A 40 mm square servo motor sits in a 50 x 43 mm opening in a robot's forearm, and this part hangs it there so that it can shift 3 mm to tension its belt. From the motor's axis, with X along the arm and at most 10° off the belt, the wall has M4 threads at (±32, 4) and (0, −31); the motor brings a 30 mm spigot, 2.5 mm high, and M4 threads on a 46 mm circle at 45°. Its pulley begins at least 9.5 mm above the wall and pulls with 45 N at peak, in a closed, dry room; each robot has two such motors, so 600 a year are wanted.

Light load and a flat shape make this a laser-cut piece: 3 mm S235, tumbled and zinc-plated.

The thickness takes in the motor's 2.5 mm spigot completely. With a 4 mm screw head on top it comes to 7 mm, which leaves at least 2.5 mm under the pulley.

A 30.3 mm hole centres the motor. Two screws on opposite corners hold it, ample for 45 N. Three feet reach past the opening to the wall's threads. Their holes are slots 4.5 mm wide and 3 mm longer than that, all along X, so plate and motor slide together and are then clamped.

The outline runs closely round the feet and the motor's four threads, which keeps the plate small in a crowded recess.

The part in build123d (millimetres):

```python
"""Motor plate."""

import math
from collections import namedtuple
from build123d import *

PITCH = {3: 0.5, 4: 0.7, 5: 0.8, 6: 1, 8: 1.25, 10: 1.5, 12: 1.75, 16: 2, 25: 1.5, 36: 4}
TAP_DRILL = {3: 2.5, 4: 3.3, 5: 4.2, 6: 5, 8: 6.8, 10: 8.5, 12: 10.2, 25: 23.5, 36: 32}
CLEARANCE = {3: 3.4, 4: 4.5, 5: 5.5, 6: 6.6, 8: 9, 10: 11, 16: 18}
COUNTERBORE = {3: 6.5, 4: 8, 5: 10, 6: 11, 8: 15, 10: 18}
LEAD_IN = 0.5
WAYS = {"+X": ((1, 0, 0), (0, 1, 0)), "-X": ((-1, 0, 0), (0, 1, 0)), "+Y": ((0, 1, 0), (1, 0, 0)), "-Y": ((0, -1, 0), (1, 0, 0)), "+Z": ((0, 0, 1), (1, 0, 0)), "-Z": ((0, 0, -1), (1, 0, 0))}


def at(x, y, z, way="+Z", spin=0):
    """A place whose own Z points that way."""
    return Plane((x, y, z), x_dir=WAYS[way][1], z_dir=WAYS[way][0]).location * Rot(0, 0, spin)


def on(axis, level, u, v, sign="+"):
    """A place on a level across an axis; u and v are the other two coordinates."""
    return at(*{"X": (level, u, v), "Y": (u, level, v), "Z": (u, v, level)}[axis], sign + axis)


def polar(r, angle, u=0, v=0):
    return u + r * math.cos(math.radians(angle)), v + r * math.sin(math.radians(angle))


def spaced(count, first=0):
    return [first + 360 * k / count for k in range(count)]


def circle_of(place, pcd, angles):
    return [place * Pos(*polar(pcd / 2, a)) for a in angles]


def band(circles, grow=0):
    """The outline of a band laid anticlockwise round circles (u, v, r); a negative r is a hollow curve."""
    rounds = [(Vector(u, v), r + grow) for u, v, r in circles]
    if len(rounds) == 1:
        return Wire.make_circle(rounds[0][1], Plane(rounds[0][0]))
    runs = []
    for (a, ra), (b, rb) in zip(rounds, rounds[1:] + rounds[:1]):
        turn = math.atan2((b - a).Y, (b - a).X) - math.acos((ra - rb) / (b - a).length)
        out = Vector(math.cos(turn), math.sin(turn))
        runs.append((a + out * ra, b + out * rb))
    return Wire([edge for (p, q), (s, _) in zip(runs, runs[1:] + runs[:1]) for edge in (Edge.make_line(p, q), Edge.make_tangent_arc(q, (q - p).normalized(), s))])


def level(axis, height):
    return {"X": Plane.YZ.offset(height), "Y": Plane.XZ.offset(-height), "Z": Plane.XY.offset(height)}[axis]


def outline(axis, height, circles, grow=0):
    return level(axis, height) * Face(band(circles, grow))


def prism(axis, circles, start, end, grow=0):
    return Solid.extrude(outline(axis, start, circles, grow), Vector(WAYS["+" + axis][0]) * (end - start))


def chamfered(profile):
    """A half section (r, z) with its outer corners broken; a third number sets that corner's chamfer."""
    points = [Vector(p[0], p[1]) for p in profile]
    sense = sum(a.cross(b).Z for a, b in zip(points, points[1:] + points[:1]))
    out = []
    for k, p in enumerate(points):
        back, ahead = points[k - 1] - p, points[(k + 1) % len(points)] - p
        size = profile[k][2] if len(profile[k]) > 2 else min(LEAD_IN, 0.3 * back.length, 0.3 * ahead.length)
        square = abs(back.normalized().dot(ahead.normalized())) < 0.1
        if size >= 0.2 and square and p.X > 0 and ahead.cross(back).Z * sense > 0:
            out += [p + back.normalized() * size, p + ahead.normalized() * size]
        else:
            out.append(p)
    return [(round(p.X, 4), round(p.Y, 4)) for p in out]


def half_section(profile, place=Location(), sharp=False):
    """The sketch that is revolved about the place's Z."""
    points = [p[:2] for p in profile] if sharp else chamfered(profile)
    return place * Face(Wire.make_polygon([(r, 0, z) for r, z in points]))


def round_body(profile, place=Location()):
    return place * Solid.revolve(half_section(profile, sharp=True), 360, Axis.Z)


Cut = namedtuple("Cut", "kind places size depth")


def pocket(axis, circles, top, floor, kind="pocket"):
    """A milled pocket or face, from the level top to the level floor."""
    sign = "+" if top > floor else "-"
    place = on(axis, top, 0, 0, sign)
    flat = [((place.inverse() * on(axis, top, u, v)).position, r) for u, v, r in circles]
    flat = [(round(p.X, 4), round(p.Y, 4), r) for p, r in flat]
    return Cut(kind, [place], flat if (sign == "+") != (axis == "Y") else flat[::-1], abs(top - floor))


def seen_from(frame, cut):
    """The same cut in the coordinates of a piece that stands at frame."""
    return cut._replace(places=[frame.inverse() * p for p in cut.places])


def cutter(cut):
    r, deep = (0 if isinstance(cut.size, list) else cut.size / 2), -cut.depth
    if cut.kind in ("pocket", "face"):
        return prism("Z", cut.size, 0, deep)
    if cut.kind == "tap":  # the tap drill goes three pitches further
        core, end = TAP_DRILL[cut.size] / 2, deep - 3 * PITCH[cut.size]
        return round_body([(0, 0), (r, 0), (r, deep), (core, deep), (core, end), (0, end)])
    if cut.kind == "seat":
        return round_body([(0, 0), (r + LEAD_IN, 0), (r, -LEAD_IN), (r, deep), (0, deep)])
    return round_body([(0, 0), (r, 0), (r, deep), (0, deep)])


def machine(cuts):
    """Takes the cuts out of the part that is being built."""
    for cut in cuts:
        shape = cutter(cut)
        add([place * shape for place in cut.places], mode=Mode.SUBTRACT)


class Bolts:
    """A set of socket screws. Each place lies on the joint face, with Z toward the head; grip is what the head, or its washer, clamps."""

    def __init__(self, places, m, length, grip, washer=(0, 0, 0)):
        self.places, self.m, self.length, self.grip, self.washer = places, m, length, grip, washer
        self.seats = [p * Pos(0, 0, grip) for p in places]
        self.heads = [p * Pos(0, 0, washer[2]) for p in self.seats]

    def tapped(self, through=0):
        return Cut("tap through", self.places, self.m, through) if through else Cut("tap", self.places, self.m, math.ceil(self.length - self.grip - self.washer[2]) + math.ceil(1.5 * PITCH[self.m]))

    def clear(self):
        return Cut("drill", self.seats, CLEARANCE[self.m], self.grip)

    def sunk(self, depth):
        return Cut("spot", [p * Pos(0, 0, depth) for p in self.heads], COUNTERBORE[self.m], depth)


def slot(u, v, angle, length, width):
    return [(*polar(k * length / 2, angle, u, v), width / 2) for k in (-1, 1)]


Servo = namedtuple("Servo", "frame spigot spigot_h pcd screw shaft shaft_l square barrel length cap")
WRIST_SERVO = Servo(40, 30, 2.5, 46, 4, 8, 25, 70, 72, 90, 34)  # with a tapped flange and sockets on its tail
J6_WALL_Y, J5_WALL_Y, PLATE_T = 52, -62, 3
J6_MOTOR_XZ = (274, 54)
J5_MOTOR_XZ = (345, 54)
MOTOR_PLATE = [(-32, 4, 9), (-17, -18, 7), (0, -31, 8), (17, -18, 7), (32, 4, 9), (16, 16, 5.5), (-16, 16, 5.5)]
PLATE_SLOTS = [(-32, 4), (32, 4), (0, -31)]
J6_MOTOR = at(J6_MOTOR_XZ[0], J6_WALL_Y, J6_MOTOR_XZ[1], "+Y", 180)
J5_MOTOR = at(J5_MOTOR_XZ[0], J5_WALL_Y, J5_MOTOR_XZ[1], "-Y")
WRIST_MOTOR_BOLTS = {name: Bolts(circle_of(place, WRIST_SERVO.pcd, spaced(2, 45)), 4, 10, PLATE_T) for name, place in (("J5", J5_MOTOR), ("J6", J6_MOTOR))}
TENSION = 3
MOTOR_PLATE_CUTS = [Cut("spot", [at(0, 0, PLATE_T)], WRIST_SERVO.spigot + 0.3, PLATE_T), seen_from(J5_MOTOR, WRIST_MOTOR_BOLTS["J5"].clear()), *(pocket("Z", slot(u, v, 0, TENSION, CLEARANCE[4]), PLATE_T, 0) for u, v in PLATE_SLOTS)]
axis = "Z"
circles = MOTOR_PLATE
start = 0
end = PLATE_T
cuts = MOTOR_PLATE_CUTS

with BuildPart() as part:
    extrude(outline(axis, start, circles), end - start, dir=WAYS["+" + axis][0])
    machine(cuts)

result = part.part
```
